The front shield carries a 12.6 kg servo motor on its machine and holds the shaft's locating bearing. All sizes run from the mounting face, rearward positive.

- Machine: flange 130 square, pilot Ø110 h7 × 5 forward, four Ø9 holes on Ø145 at 45°.
- Housing: end at 14 mm, bore Ø121; four M6 threads on Ø136, at 59° and every 90°, counter-clockwise from the horizontal as seen from the rear. Seal this joint with a 1.5 mm O-ring.
- Bearing 25 × 52 × 15 from 7 to 22 mm. A flat plate clamps its outer ring from behind, with four M4 screws on Ø65 at 45°.
- Shaft seal Ø40 × 7, from -4.5 to 2.5 mm. A circlip ahead of the bearing turns within Ø35.
- Loads: 1,300 N radial and 500 N axial at the bearing, 30 N·m about the axis.
- The winding begins at 27 mm.
- Coolant splash; 10,000 a year.

With 10,000 a year and this many features on one axis, a die casting in A380 pays. It carries 0.5 mm of stock where it is turned.

Pilot, seal bore, bearing seat and spigot are turned, since they set how true the shaft runs to the machine. The bearing hub ends at 21.8, so the ring stands 0.2 proud and the plate clamps it firmly. A relief of Ø46 ahead of the seat clears the inner ring and the circlip.

A 4 mm web joins hub to rim. Eight ribs on each side, 3.5 wide, stiffen it against the radial load.

A solid 14 mm flange is prone to porosity, so its corners are cored 6.5 deep from the mounting side, where the machine covers the pockets. Bosses of 7.5 mm radius stay round every bolt and screw there. The M6 heads sink 6.3 mm, below the mounting face. The O-ring's groove is 1.2 deep, which squeezes the cord by about a fifth.

CAD program (build123d, mm):

```python
"""Front shield."""

from math import cos, radians, sin, tan
from build123d import *

FRAME = 130
FLANGE_T = 14
SCREW_ANGLE = 59
SHIELD_SCREW_R = 68
CLEARANCE = {3: 3.4, 4: 4.5, 6: 6.6}
PITCH = {3: 0.5, 4: 0.7, 6: 1}
HEAD_BORE, HEAD_DEPTH = 11, 6.3
LEAD_IN = 0.5
STOCK, EDGE_BREAK = 0.5, 0.3
DRAFT, CORE_DRAFT = 1, 2
FRONT_REGISTER = 121
SPIGOT_L, SPIGOT_INNER_R, SPIGOT_PLAY = 7.5, 57.5, 0.04
RING_GROOVE_AT = 4
RING_GROOVE_W = 2
RING_GROOVE_DEPTH = 1.2
FLANGE_CORNER, MOUNT_PCD, MOUNT_HOLE = 9, 145, 9
FLANGE_SEAT_R, FLANGE_BOSS_R, FLANGE_POCKET_DEPTH = 62, 7.5, 6.5
PILOT_D, PILOT_H, PILOT_INNER_R = 110, 5, 50.5
FRONT_WEB, SEAL_BOSS_R, FRONT_HUB_R, RIB_W, WEB_STEP_R, WEB_STEP = (0, 4), 25, 30, 3.5, 33, 1
SEAL_D = 40
SEAL_W = 7
SEAL_X = -4.5
SEAL_STOP_D = 36
FRONT_BEARING, FRONT_BEARING_X, FRONT_RELIEF_D = (25, 52, 15), 7, 46  # 6205
RETAINER_X = FRONT_BEARING_X + FRONT_BEARING[2]
RETAINER_SCREW_R = 32.5
RETAINER_NIP = 0.2
M4_THREAD, M4_DRILL, M4_BOSS_R = 9.5, 12, 4
UP = (Align.CENTER, Align.CENTER, Align.MIN)
DOWN = (Align.CENTER, Align.CENTER, Align.MAX)


def polar(r, angle):
    return r * cos(radians(angle)), r * sin(radians(angle))


def slope(angle):
    return tan(radians(angle))


def four(r, angle):
    return [polar(r, angle + 90 * k) for k in range(4)]


SHIELD_SCREWS = four(SHIELD_SCREW_R, SCREW_ANGLE)
MOUNT_HOLES, RETAINER_SCREWS = four(MOUNT_PCD / 2, 45), four(RETAINER_SCREW_R, 45)


def half_section(points):
    """A sketch to revolve about z, through (r, z) or (r, z, corner radius)."""
    with BuildSketch(Plane.XZ) as section:
        Polygon(*[p[:2] for p in points], align=None)
        for r, z, radius in (p for p in points if len(p) == 3):
            fillet(section.vertices().sort_by_distance((r, z, 0))[0], radius)
    return section.sketch


def tapped_hole(d, thread, drill):
    """A blind tapped hole that runs from z = 0 downward, with the drill's point."""
    r = (d - PITCH[d]) / 2
    with BuildPart() as hole:
        revolve(half_section([(0, 0), (0, -drill - r * slope(20)), (r, -drill), (r, -thread), (d / 2, -thread), (d / 2, 0)]), Axis.Z)
    return hole.part


def at_level(points, z, flipped=False):
    return [Location((x, y, z), (180 * flipped, 0, 0)) for x, y in points]


def rim_in(builder, plane):
    """The outline of the largest face that lies in the plane."""
    faces = builder.faces().filter_by(plane).filter_by(lambda f: plane.contains(f.center(), 1e-4))
    return faces.sort_by(SortBy.AREA)[-1].outer_wire().edges()


def spigot_line(d, face, way):
    """A shield's spigot from its root on the face to its tip, with the O-ring groove."""
    r, root, groove_end = d / 2, d / 2 - RING_GROOVE_DEPTH, RING_GROOVE_AT + RING_GROOVE_W
    line = [(r, 0), (r, RING_GROOVE_AT), (root, RING_GROOVE_AT), (root, groove_end), (r, groove_end), (r, SPIGOT_L - LEAD_IN), (r - LEAD_IN, SPIGOT_L)]
    return [(radius, face + way * z) for radius, z in line]


def corner_cores(pockets, depth):
    """The cores that enter a shield from its face at z = 0. They repeat each quarter turn."""
    with BuildPart() as cores:
        for pocket in pockets.faces().filter_by(lambda f: min(f.center().X, f.center().Y) > 0):
            with BuildPart(mode=Mode.PRIVATE) as core:
                extrude(Pos(0, 0, -STOCK) * pocket, depth + STOCK)
                draft(core.faces().filter_by(Plane.XY, reverse=True), Plane.XY.offset(-STOCK), CORE_DRAFT)
            with PolarLocations(0, 4):
                add(core.part)
    return cores.part


def flange_pockets():
    """What is cored out of the flange, on the side that the machine covers. Two ribs tie each bolt's boss to the rim"""
    with BuildSketch() as pockets:
        RectangleRounded(FRAME - 2 * RIB_W, FRAME - 2 * RIB_W, FLANGE_CORNER - RIB_W)
        Circle(FLANGE_SEAT_R, mode=Mode.SUBTRACT)
        with Locations(MOUNT_HOLES + SHIELD_SCREWS):
            Circle(FLANGE_BOSS_R, mode=Mode.SUBTRACT)
        with PolarLocations(MOUNT_PCD / 2, 4, 45), PolarLocations(FLANGE_BOSS_R, 2, -45, 180):
            Rectangle(FLANGE_BOSS_R, RIB_W, mode=Mode.SUBTRACT)
        fillet(pockets.vertices(), 1.2)
    return pockets.sketch


def front_shield_casting():
    """As it leaves the die, which parts at the flange's back."""
    back, nose = FLANGE_T + STOCK, -PILOT_H - STOCK
    spigot, hub, seal_floor = back + SPIGOT_L, RETAINER_X - RETAINER_NIP + STOCK, SEAL_X + SEAL_W - STOCK
    outer, inner = FRONT_WEB
    pilot, register = PILOT_D / 2 + STOCK, FRONT_REGISTER / 2 + STOCK
    seat, seal, stop = FRONT_BEARING[1] / 2 - STOCK, SEAL_D / 2 - STOCK, SEAL_STOP_D / 2 - STOCK
    with BuildPart() as casting:
        with BuildSketch(Plane.XY.offset(back)):
            RectangleRounded(FRAME, FRAME, FLANGE_CORNER)
        extrude(amount=-back - STOCK, taper=DRAFT)
        Cylinder(SPIGOT_INNER_R + 1, 4 * back, mode=Mode.SUBTRACT)
        # Pilot, web, seal boss, bearing hub and spigot
        revolve(half_section([
            (SPIGOT_INNER_R + 2, -STOCK), (pilot + 0.2, -STOCK), (pilot, nose), (PILOT_INNER_R + 0.3, nose), (PILOT_INNER_R, outer, 1.5),
            (WEB_STEP_R + WEB_STEP, outer, 1.5), (WEB_STEP_R, outer - WEB_STEP, 1.5), (SEAL_BOSS_R + 0.3, outer - WEB_STEP, 0.8),
            (SEAL_BOSS_R, nose), (seal + 0.2, nose), (seal - 0.2, seal_floor), (stop - 0.2, seal_floor),
            (stop, FRONT_BEARING_X - 1), (seat - 3.2, FRONT_BEARING_X - 1), (seat - 3, FRONT_BEARING_X + STOCK), (seat - 0.3, FRONT_BEARING_X + STOCK), (seat + 0.2, hub),
            (FRONT_HUB_R, hub), (FRONT_HUB_R + 0.4, inner, 1.5), (SPIGOT_INNER_R - 0.7, inner, 2), (SPIGOT_INNER_R, spigot), (register, spigot), (register + 0.3, back)]), Axis.Z)
        # Eight ribs on each side, and the retainer's bosses
        with BuildSketch(Plane.XY.offset(outer)):
            with PolarLocations((SEAL_BOSS_R + PILOT_INNER_R) / 2, 8):
                Rectangle(PILOT_INNER_R - SEAL_BOSS_R + 3, RIB_W)
        extrude(amount=-3.5, taper=8)
        with BuildSketch(Plane.XY.offset(inner)):
            with PolarLocations((FRONT_HUB_R + SPIGOT_INNER_R) / 2, 8):
                Rectangle(SPIGOT_INNER_R - FRONT_HUB_R + 3, RIB_W)
        extrude(amount=FLANGE_T - inner, taper=CORE_DRAFT)
        with Locations(at_level(RETAINER_SCREWS, inner)):
            Cone(M4_BOSS_R + 0.4, M4_BOSS_R, hub - inner, align=UP)
        # The corners' pockets and holes are cored
        add(corner_cores(flange_pockets(), FLANGE_POCKET_DEPTH), mode=Mode.SUBTRACT)
        with Locations(at_level(MOUNT_HOLES, -STOCK)):
            Cone(MOUNT_HOLE / 2 - 0.1, MOUNT_HOLE / 2 - 0.6, back + STOCK, align=UP, mode=Mode.SUBTRACT)
        with Locations(at_level(SHIELD_SCREWS, -STOCK)):
            Cone(HEAD_BORE / 2 - 0.3, HEAD_BORE / 2 - 0.7, HEAD_DEPTH, align=UP, mode=Mode.SUBTRACT)
            Cone(CLEARANCE[6] / 2 - 0.1, CLEARANCE[6] / 2 - 0.7, back + STOCK, align=UP, mode=Mode.SUBTRACT)
    return casting.part


def front_bearing_line():
    """From the hub's end inward: bearing seat, relief for the inner ring, and the bore behind the seal."""
    seat, hub, relief = FRONT_BEARING[1] / 2, RETAINER_X - RETAINER_NIP, FRONT_BEARING_X - 1.5
    return [(seat + LEAD_IN, hub), (seat, hub - LEAD_IN), (seat, FRONT_BEARING_X), (FRONT_RELIEF_D / 2, FRONT_BEARING_X),
            (FRONT_RELIEF_D / 2, relief), (SEAL_STOP_D / 2, relief), (SEAL_STOP_D / 2, SEAL_X + SEAL_W)]


def seal_bore_line():
    return [(SEAL_D / 2 + LEAD_IN, -PILOT_H), (SEAL_D / 2, -PILOT_H + 1), (SEAL_D / 2, SEAL_X + SEAL_W)]


def pilot_line():
    return [(PILOT_D / 2 - LEAD_IN, -PILOT_H), (PILOT_D / 2, LEAD_IN - PILOT_H), (PILOT_D / 2, 0)]


hub, between = RETAINER_X - RETAINER_NIP, SPIGOT_INNER_R - 5
with BuildPart() as shield:
    add(front_shield_casting())
    revolve(half_section([
        *pilot_line(), (FRAME, 0), (FRAME, FLANGE_T), *spigot_line(FRONT_REGISTER - SPIGOT_PLAY, FLANGE_T, 1),
        (between, FLANGE_T + SPIGOT_L), (between, hub), *front_bearing_line(), *seal_bore_line()[::-1]]), Axis.Z, mode=Mode.INTERSECT)
    chamfer(rim_in(shield, Plane.XY) + rim_in(shield, Plane.XY.offset(FLANGE_T)), EDGE_BREAK)
    with Locations(at_level(MOUNT_HOLES, 0, True) + at_level(MOUNT_HOLES, FLANGE_T)):
        CounterSinkHole(MOUNT_HOLE / 2, MOUNT_HOLE / 2 + EDGE_BREAK, counter_sink_angle=90)
    with Locations(at_level(SHIELD_SCREWS, 0, True)):
        CounterBoreHole(CLEARANCE[6] / 2, HEAD_BORE / 2, HEAD_DEPTH)
        Cone(HEAD_BORE / 2 - EDGE_BREAK, HEAD_BORE / 2 + EDGE_BREAK, 2 * EDGE_BREAK, align=DOWN, mode=Mode.SUBTRACT)
    with Locations(at_level(RETAINER_SCREWS, hub)):
        add(tapped_hole(4, M4_THREAD, M4_DRILL), mode=Mode.SUBTRACT)

result = shield.part
```
